Floor of a 7 g camera pod that sits on a toy car's roof and lifts off by hand. Millimetres; z from the roof, x and y from the contacts' centre, lens −y.

- Closes a cover whose rounded opening spans x±9.8, y−15.5 to 11.5, from z0.5.
- Carries a circuit board, underside z4.5, 0.8 thick. Screws 1.2×7 at (±7.2,0) go up through both into the cover.
- Holds two Ø5×2.5 magnets at (0,±7.8), over roof magnets whose tops lie at z−1, one with its north pole up, the other with its south. They must never come out, and must pull over 1 N beyond the contacts' 0.8 N.
- Four Ø1.4 contacts, x±1 and ±3, hang from the board to z−1.9.
- The roof's socket for side loads is 9.7×3.7 at z−1.6, widening upward by 15° a side.
- Four 4×8×0.5 pads at (±6.7,±5.8) stand on the roof.
- The camera's back is at y−11.4.
- The board's heat needs cool air from below.
- 100,000 yearly.

The magnets decide this part. A pocket open to the roof would pull hardest, but a magnet could drop out. I load them from inside, behind a 1 mm skin. Each seat hangs below the floor to 0.15 mm above the roof, so the pod still stands on its pads. The magnets end up 2.15 mm apart, where I estimate 1.3 N a pair: 1.8 N after the contacts' push, to be tested. Each goes in with the unlike pole toward its roof magnet, so a pod turned back to front is pushed off, not held with its contacts crossed.

A tapered rim surrounds the contacts, 9.5 x 3.5 mm at its tip. It enters the roof's socket with 0.1 mm of play a side, takes side loads, and shields all but the contacts' tips when the pod is off.

The floor is 1 mm thick and fits the cover with a 0.12 mm gap. Feet and ribs carry the board at z 4.5. The front magnet seat ends 0.1 to 0.15 mm behind the camera and backs it. Four slots of 4 x 1.1 mm near the front let air in.

ABS, injection moulded: pockets and feet in the core, rim and screw recesses in the cavity.

The model, in CadQuery:

```python
"""Pod base, in the car's coordinates: the roof lies at z 23.8 and the contacts' centre at y 11."""

import math
import cadquery as cq

SIDES = (1, -1)
DRAFT = 1
WALL, SHELL = 1, 1.2
GLUE = 0.04
ROOF_Z = 23.8
PAD = 0.5
POD_Z = ROOF_Z + PAD
POD_INSIDE = (9.8, -4.5, 22.5)
POD_CORNER = (10, 13)
MAGNET_D, MAGNET_H, MAGNET_SKIN, MAGNET_SEAT_D, MAGNETS_Y, CONTACT_Y = 5, 2.5, WALL, 6.9, (3.2, 18.8), 11  # each magnet lies behind a skin of plastic
POD_SEAT_Z = ROOF_Z + 0.15  # the pod's magnet seats hang just clear of the roof, so that it stands on its pads
POD_MAGNET_Z = POD_SEAT_Z + MAGNET_SKIN
CONTACT_TOP = ROOF_Z - SHELL - 0.7  # where the contacts land, 0.7 mm below the roof's inside
POGO_SLOT = (7.7, 1.7)
PILOT = (9.5, 3.5)
PILOT_Z = CONTACT_TOP + 0.3
PILOT_TAPER = 15
INLETS, INLET = [(s * 6.5, y) for s in SIDES for y in (-2, 0.3)], (4, 1.1)  # air comes in over the windscreen
POD_SCREWS = [(s * 7.2, CONTACT_Y) for s in SIDES]
VIDEO_Z = 28.3
VIDEO_REST_X = (2.7, 4)  # ribs on the magnet seats
CLEAR_D = 1.35
HEAD_ROOM_D = 2.8
FOOT_D = 3.3
SOCKET_D = 4.7


def quarter(across, along, aspect, count=16):
    """Evenly spaced points on a quarter of a rounded oblong of half-size 1."""
    turns = [math.pi / 4 * (1 - math.cos(k * math.pi / 2000)) for k in range(2000)]
    fine = [*((math.sin(t) ** (2 / across), math.cos(t) ** (2 / along)) for t in turns), (1, 0)]
    run = [0]
    for a, b in zip(fine, fine[1:]):
        run.append(run[-1] + math.hypot(b[0] - a[0], aspect * (b[1] - a[1])))
    spots = []
    for k in range(count):
        s = run[-1] * k / count
        spots.append((sum(r <= s for r in run) - 1, s))
    return [tuple(a + (b - a) * (s - run[i]) / (run[i + 1] - run[i]) for a, b in zip(fine[i], fine[i + 1])) for i, s in spots]


def plan(front, back, aspect):
    """A whole ring from its front and back corners, starting in the middle of the back."""
    half = [*quarter(*back, aspect), (1, 0), *((x, -y) for x, y in quarter(*front, aspect)[::-1])]
    return [(-x, y) for x, y in half] + half[-2:0:-1]


def drafted(x, y, z, draft=DRAFT):
    """A wall on the limits x and y that narrows from z[0] toward z[1]."""
    lean = abs(z[1] - z[0]) * math.tan(math.radians(draft))
    width, depth = abs(x[1] - x[0]), abs(y[1] - y[0])
    return (
        cq.Workplane("XY", origin=(sum(x) / 2, sum(y) / 2, z[0]))
        .rect(width, depth)
        .workplane(offset=z[1] - z[0])
        .rect(width - 2 * lean, depth - 2 * lean)
        .loft(ruled=True)
    )


def post(at, d, foot, tip, draft=DRAFT):
    """A drafted post or core pin, d across at its tip."""
    height = abs(tip - foot)
    wide = d / 2 + height * math.tan(math.radians(draft))
    return cq.Solid.makeCone(wide, d / 2, height, cq.Vector(*at, foot), cq.Vector(0, 0, tip - foot))


def lead_in(at, d, mouth, depth):
    """A chamfer in the mouth of an upright hole; depth is negative where the hole goes down."""
    return post(at, d, mouth, mouth + depth, 45)


def pilot(top):
    """The tapered rim round the pogo pins, solid."""
    return cq.Workplane("XY", origin=(0, CONTACT_Y, PILOT_Z)).slot2D(*PILOT).extrude(top - PILOT_Z, taper=-PILOT_TAPER)


def pogo_way():
    return cq.Workplane("XY", origin=(0, CONTACT_Y, PILOT_Z)).slot2D(*POGO_SLOT).extrude(POD_Z + WALL - PILOT_Z, taper=-DRAFT)


w, front, back = (v + way * 0.12 for v, way in zip(POD_INSIDE, (-1, 1, -1)))
outline = [(w * u, (front + back + v * (back - front)) / 2) for u, v in plan(POD_CORNER, POD_CORNER, 1.3)]
base = cq.Workplane("XY", origin=(0, 0, POD_Z)).spline(outline, periodic=True, makeWire=True).extrude(WALL)

for at in POD_SCREWS:
    base = base.union(post(at, SOCKET_D, POD_Z + WALL, POD_Z + 2.2))
    base = base.union(post(at, FOOT_D, POD_Z + WALL, VIDEO_Z))
for y in MAGNETS_Y:  # the front seat also backs the camera
    base = base.union(post((0, y), MAGNET_SEAT_D, POD_Z, POD_MAGNET_Z + MAGNET_H))
    base = base.union(post((0, y), MAGNET_SEAT_D - 0.2, POD_Z, POD_SEAT_Z, 15))
    for s in SIDES:
        base = base.union(drafted([s * x for x in VIDEO_REST_X], (y - 0.65, y + 0.65), (POD_Z + WALL, VIDEO_Z)))
base = base.union(pilot(POD_Z))

for at in POD_SCREWS:
    base = base.cut(post(at, HEAD_ROOM_D, POD_Z, POD_Z + 1.2))
base = base.cut(cq.Workplane("XY", origin=(0, 0, POD_Z)).pushPoints(POD_SCREWS).circle(CLEAR_D / 2).extrude(VIDEO_Z - POD_Z))
for y in MAGNETS_Y:
    base = base.cut(cq.Workplane("XY", origin=(0, y, POD_MAGNET_Z)).circle(MAGNET_D / 2 + GLUE).extrude(VIDEO_Z - POD_MAGNET_Z))
    base = base.cut(lead_in((0, y), MAGNET_D + 2 * GLUE, POD_MAGNET_Z + MAGNET_H, -0.2))
base = base.cut(pogo_way())
base = base.cut(cq.Workplane("XY", origin=(0, 0, POD_Z)).pushPoints(INLETS).slot2D(*INLET).extrude(WALL))

result = base
```
